Needed: the power knob of a toy transmitter, 300,000 a year. It moves a small slide switch on the circuit board from outside the case. Datum: top of the board, at the middle of the switch's throw; x along the throw, z up.

- Switch lever: 2 mm in x, 1.5 mm in y, top at z 8.5, moving 1 mm to each side with about 2 N. The switch body ends at z 4.5.
- Case face: from z 7.7 to z 9.3, with an opening 8.7 mm in x and 4.7 mm in y.
- The opening must stay covered at both ends of the throw.
- The knob may stand up to 2.5 mm above the face and must give a thumb some grip.
- It is put in from inside, before the board, and stays in place without a fastener.

The knob is 6.2 x 4.2 mm, which is the opening less the 2 mm throw and 0.25 mm of play on each side. Under the face a 12 x 6.4 mm flange traps it. With the knob 1 mm off centre the flange still laps the opening by 0.65 mm at the short end, so no gap shows.

A pocket of 2.2 x 1.7 mm, 2.4 mm deep, drops over the lever with 0.1 mm of play on each side. The flange then rests 0.4 mm below the face and slides freely, guided by the lever. The 2 N are small for a solid knob, so strength does not set its size.

It stands 1.9 mm above the face. Three grooves across the throw, 0.3 mm deep, give grip. Moulded in ABS, with 1 degree of draft on the knob and the gate on the flange, it needs only two mould plates.

The part in CadQuery (millimetres):

```python
"""Slider. From the underside of its flange."""

import cadquery as cq

TX_WALL = 1.6
FACE_Z = 27.5
BUTTON_PROUD = 1.9
FLANGE_T = 1.2
KEY_FLOAT = 0.4
KEY_SEAT_PLAY = 0.1
KNOB_W = 6.2
KNOB_H = 4.2
SLIDER_FLANGE = (12, 6.4)
TX_BOARD_Z, TX_BOARD_T = 16.6, 1.6
TX_BOARD_TOP = TX_BOARD_Z + TX_BOARD_T
SLIDE_BODY = (8.6, 4.4, 4.5)
SLIDE_LEVER = (2, 1.5, 4)

height = TX_WALL + BUTTON_PROUD + FLANGE_T + KEY_FLOAT
seat = TX_BOARD_TOP + SLIDE_BODY[2] + SLIDE_LEVER[2] - (FACE_Z + BUTTON_PROUD - height)

flange = (
    cq.Workplane("XY")
    .placeSketch(cq.Sketch().rect(*SLIDER_FLANGE).vertices().fillet(0.8))
    .extrude(FLANGE_T)
)
knob = (
    cq.Workplane("XY", origin=(0, 0, FLANGE_T))
    .placeSketch(cq.Sketch().rect(KNOB_W, KNOB_H).vertices().fillet(0.5))
    .extrude(height - FLANGE_T, taper=1)
)
# grip grooves
grooves = (
    cq.Workplane("XZ", origin=(0, 0, height + 0.25))
    .rarray(1.4, 1, 3, 1)
    .circle(0.55)
    .extrude(KNOB_H, both=True)
)
# it sits on the switch's lever, captive by its flange
lever_seat = cq.Workplane("XY").box(
    SLIDE_LEVER[0] + 2 * KEY_SEAT_PLAY,
    SLIDE_LEVER[1] + 2 * KEY_SEAT_PLAY,
    seat,
    centered=(True, True, False),
)

result = flange.union(knob).cut(grooves).cut(lever_seat)
```
